Forty times a year we need the walking surface for the heel of an exoskeleton boot. It is glued under a plastic heel 82 mm long and 80 mm wide at its straight front edge, rounded behind, whose underside stands 5 mm above the level of the forefoot's tread. A metal plate in the middle of that heel, flush with its underside, is glued to the same piece, which alone ties the heel to it. The plate is held by four screws with 9 mm heads. From the middle of the front edge they lie 11 mm back and 19 to each side, and 54 back and 21 to each side. The workshop wants to reach them without tearing the glued joint. Wearer, load and machine together put about 1,300 N on one heel, on concrete and steel stairs.

This is a wear part that must grip, so it is natural soling rubber, cut from 5 mm sheet. That thickness brings heel and forefoot to one level. A flat shape with square edges needs no mould, and a worn piece is replaced by cutting another.

The outline follows the heel above, so that no lip catches on a stair edge. Less the screw holes, its area is about 5,100 mm², and 1,300 N on it is 0.25 MPa, light for soling rubber. Four through holes of 10 mm stand under the screws. They let a key reach the heads, with half a millimetre to spare all round, while the glue stays untouched. They take only 6 % of the tread.

CAD program (FreeCAD, mm):

```python
"""Top lift. The origin lies on the tread, 4 mm behind the middle of the front edge; x runs back and z up."""

import math
import FreeCAD as App
import Part
from FreeCAD import Vector

TOP_LIFT = 5
HEEL_SCREWS = [(x, side * y) for x, y in ((7, 19), (50, 21)) for side in (-1, 1)]
HEEL_X = -4
BOOT = [(22, -205, 75, 50, 38), (42, -203, 76, 48, 39), (55, -195, 76, 44, 39), (67, -171, 75, 37, 39), (81, -140, 73, 32, 38),
        (101, -111, 70, 29, 37), (124, -82, 68, 28, 36), (147, -55, 69, 29, 36), (170, -40, 71, 30, 36)]
SUNK_HEAD = {4: (8.96, 2.48, 2.5)}
UP = Vector(0, 0, 1)


def sin(degrees):
    return math.sin(math.radians(degrees))


def cos(degrees):
    return math.cos(math.radians(degrees))


def holes(shape, d, depth, mouths, way=UP):
    for mouth in mouths:
        shape = shape.cut(Part.makeCylinder(d / 2, depth, mouth, way))
    return shape


def heel_screws(z):
    return [Vector(x, y, z) for x, y in HEEL_SCREWS]


def oval(z, front, back, half_front, half_back, full):
    """A level section of a boot; full is how square its front and its back are."""
    points = []
    for k in range(24):
        u, v = (math.copysign(abs(f(15 * k)) ** (2 / full[cos(15 * k) > 0]), f(15 * k)) if abs(f(15 * k)) > 1e-9 else 0 for f in (cos, sin))
        share = min(max((u + 0.4) / 0.9, 0), 1)
        x = (front + back) / 2 + u * (back - front) / 2
        points.append(Vector(x, v * (half_front + (half_back - half_front) * share * share * (3 - 2 * share)), z))
    curve = Part.BSplineCurve()
    curve.interpolate(Points=points, PeriodicFlag=True, Parameters=[float(k) for k in range(25)])
    return curve


def boot_section(row, inset=0):
    z, toe, heel, ball, narrow = row
    return oval(z, toe + inset, heel - inset, ball - inset, narrow - inset, (2.6, 3))


def crossing(curve, x, behind, ahead):
    """The parameter at which the curve passes x, between one behind it and one ahead of it."""
    for _ in range(60):
        middle = (behind + ahead) / 2
        if curve.value(middle).x > x:
            behind = middle
        else:
            ahead = middle
    return (behind + ahead) / 2


def heel_blank(low, high):
    curve = boot_section((low, *BOOT[0][1:]), -3)
    # keep the part behind the front edge, which runs through the curve's start at the back
    right = crossing(curve, HEEL_X, 24.0, 18.0)
    left = crossing(curve, HEEL_X, 0.0, 6.0)
    curve.segment(right, left + 24)
    around = curve.toShape()
    front_edge = Part.LineSegment(curve.EndPoint, curve.StartPoint).toShape()
    return Part.Face(Part.Wire([around, front_edge])).extrude(UP * (high - low))


lift = heel_blank(0, TOP_LIFT)
lift = holes(lift, SUNK_HEAD[4][0] + 1, TOP_LIFT, heel_screws(0), UP)

result = lift
Part.show(result)
```
